Each end of a robot's levelling links swings on a sealed self-aligning bearing, 30 mm bore, 62 mm outside and 25 mm wide. Its inner ring, about 40 mm across at the face, sits on a pin against a shoulder and ends flush with the pin's tip, which is tapped M10, 24 mm deep. The outer ring sits in the link's eye, whose 62 mm bore goes on 4.5 mm beyond the bearing. We need a part that holds the inner ring on the pin and shields the bearing from carton dust, while the eye turns and rolls by up to 0.2° round it. The link's 15 kN acts across the pin. Make 3,200 a year.

Two jobs meet here: press on the inner ring only, and cover the whole bearing without touching what moves.

A raised land, 40 mm across and 1 mm high, is there to do the pressing. It matches the inner ring's face, so the rest of the disc stands 1 mm clear of seal and outer ring.

A recess in the land, 32 mm across and 0.3 mm deep, clears the pin's flush tip, so that the land bears on the ring alone. A bearing's inner ring may be up to 0.12 mm narrower than its nominal 25 mm; a flat land would then be clamped on the pin, and leave a gap of up to 0.12 mm at the ring.

Over the recess, the screw's pull bends the disc. The screw is therefore set to 20 N m, with thread locker: it pulls with about 10 kN, which brings some 180 MPa on average across the disc, and C45 yields at about 300 MPa. The usual 50 N m would bring 450 MPa and dish it.

The disc itself is 60 mm across. In the eye's 62 mm bore that leaves a ring gap of 1 mm, narrow enough to keep out most dust. A roll of 0.2° moves the eye's edge by only about 0.1 mm there, so nothing rubs.

Total thickness is 5 mm, with an 11 mm hole for the M10 screw. The step makes this a lathe part: turned and parted from C45 bar, then faced.

CAD program (CadQuery, mm):

```python
"""Pin washer. It clamps the inner ring, and covers the bearing."""

import cadquery as cq

PIN_WASHER = (11, 60, 5)  # bore, outer, width
PIN_WASHER_LAND = (40, 1)
PIN_WASHER_RECESS = (32, 0.3)  # clears the pin's tip, so that the land bears on the inner ring alone
EDGE = 0.5

bore, outer, width = PIN_WASHER
land_diameter, land_height = PIN_WASHER_LAND
recess_diameter, recess_depth = PIN_WASHER_RECESS

land = (
    cq.Workplane("XY")
    .circle(land_diameter / 2)
    .extrude(land_height)
    .faces("<Z")
    .edges()
    .chamfer(EDGE)
)

washer = (
    cq.Workplane("XY", origin=(0, 0, land_height))
    .circle(outer / 2)
    .extrude(width - land_height)
    .edges("%CIRCLE")
    .chamfer(EDGE)
    .union(land)
)

recess = cq.Workplane("XY").circle(recess_diameter / 2).extrude(recess_depth)
through = cq.Workplane("XY").circle(bore / 2).extrude(width)

result = washer.cut(recess).cut(through)
```
